- Turns with a switch's handle shaft and pushes a drive pin against a toggle spring. The spring then throws the pin on by itself.
- Angles are about the shaft, with the handle at OFF. The handle turns 100 degrees to ON.
- Drive pin: 6 mm, at 28 mm radius. It rests at 116 degrees for OFF and 244 for ON, with dead centre at 180.
- Towards ON, push the pin past dead centre by less than 14 degrees, where the blades start to move. Towards OFF, push it 26 past, to free stuck blades.
- The pin must run ahead freely once thrown.
- A fixed post, 17 mm across, at 23 mm radius and 286 degrees, ends the handle's travel both ways.
- Shaft seat: 22 mm with flats 16.5 mm apart, at 45 degrees.
- Room: 3.5 mm along the shaft; the spring's end comes within 40 mm of the axis.
- Heave: 21 Nm. Greased, 8,000 operations, 1,500 a year.

Pushing, letting go and stopping are all done by slots in one flat disc.

**Pin slot.** It runs from 90 to 154 degrees at 28 mm radius, 6.4 mm wide. From OFF the cam turns 26 degrees before it touches the pin, and after 100 it has pushed it to 190. That is 10 past dead centre, short of the 14 that move the blades, so a hand can't close the switch if the spring is broken. On the way back the other end takes the pin to 154, 26 past dead centre. The slot's 64 degrees let the thrown pin run to its rest.

**Stop slot.** 18 mm wide for the 17 mm post, with ends placed so that only they touch it, 100 degrees apart.

**Disc.** 76 mm across, 2 mm inside the spring's end. At 3 mm thick it leaves 0.5 mm of its room.

**Material.** S355, laser-cut and zinc-plated. The narrowest webs are about 3 mm, and 21 Nm presses the shaft's flats with some 200 MPa.

The part in build123d (millimetres):

```python
"""Handle cam. Pushes the drive pin, which runs ahead of it in the slot from dead centre to its stop."""

from math import degrees
from build123d import *

PLATE = 3
CAM_SEAT = 22
CAM_FLATS = 16.5
PIN_D = 6
FLATS_ANGLE = 45  # keeps the corners of the cam's hole off the middle of the web beside its stop slot
PLAY = 0.2
DISC_R = 38
PIN_R = 28
STOP_R = 23
STOP_ANGLE = 286
STOP_D = 14
STOP_FOOT_D = 17
HANDLE_SWING, ROTOR_SWING = 100, 50
PICK_UP, CARRY_OFF = 14, 26  # past dead centre: where the pin starts to move the blades, and how far the cam can force it towards OFF
DISC_SWING = 2 * (ROTOR_SWING + PICK_UP)
PIN_ANGLE = 180 - DISC_SWING / 2
NOTCH_ANGLE = 306
NOTCH_R = 32.5
NOSE_W = 8


def patch(x0, x1, y0, y1):
    with BuildSketch() as area:
        with Locations(((x0 + x1) / 2, (y0 + y1) / 2)):
            Rectangle(abs(x1 - x0), abs(y1 - y0))
    return area.sketch


def arc_slot(r, start, swing, width):
    with BuildSketch() as area:
        with BuildLine(mode=Mode.PRIVATE):
            path = CenterArc((0, 0), r, start, swing)
        SlotArc(path, width)
    return area.sketch


def double_d(d, flats):
    with BuildSketch() as area:
        Circle(d / 2)
        Rectangle(d, flats, mode=Mode.INTERSECT)
    return area.sketch


def slotted_disc(swing, notch=0, post=STOP_D):
    """The stop post meets only the ends of its slot; notch is for other discs of the switch, and the cam has none."""
    room = 1
    short = degrees((room - PLAY) / 2 / STOP_R)
    with BuildSketch() as disc:
        Circle(DISC_R)
        add(arc_slot(STOP_R, STOP_ANGLE - swing + short, swing - 2 * short, post + room), mode=Mode.SUBTRACT)
        if notch:
            add(patch(NOTCH_R, DISC_R, -NOSE_W / 2 - notch, NOSE_W / 2 + 2).rotate(Axis.Z, NOTCH_ANGLE), mode=Mode.SUBTRACT)
    return disc.sketch


with BuildPart() as cam:
    with BuildSketch():
        add(slotted_disc(HANDLE_SWING, post=STOP_FOOT_D))
        add(arc_slot(PIN_R, PIN_ANGLE - CARRY_OFF, DISC_SWING / 2, PIN_D + 2 * PLAY), mode=Mode.SUBTRACT)
        add(double_d(CAM_SEAT + PLAY, CAM_FLATS + PLAY), rotation=FLATS_ANGLE, mode=Mode.SUBTRACT)
    extrude(amount=PLATE)

result = cam.part
```
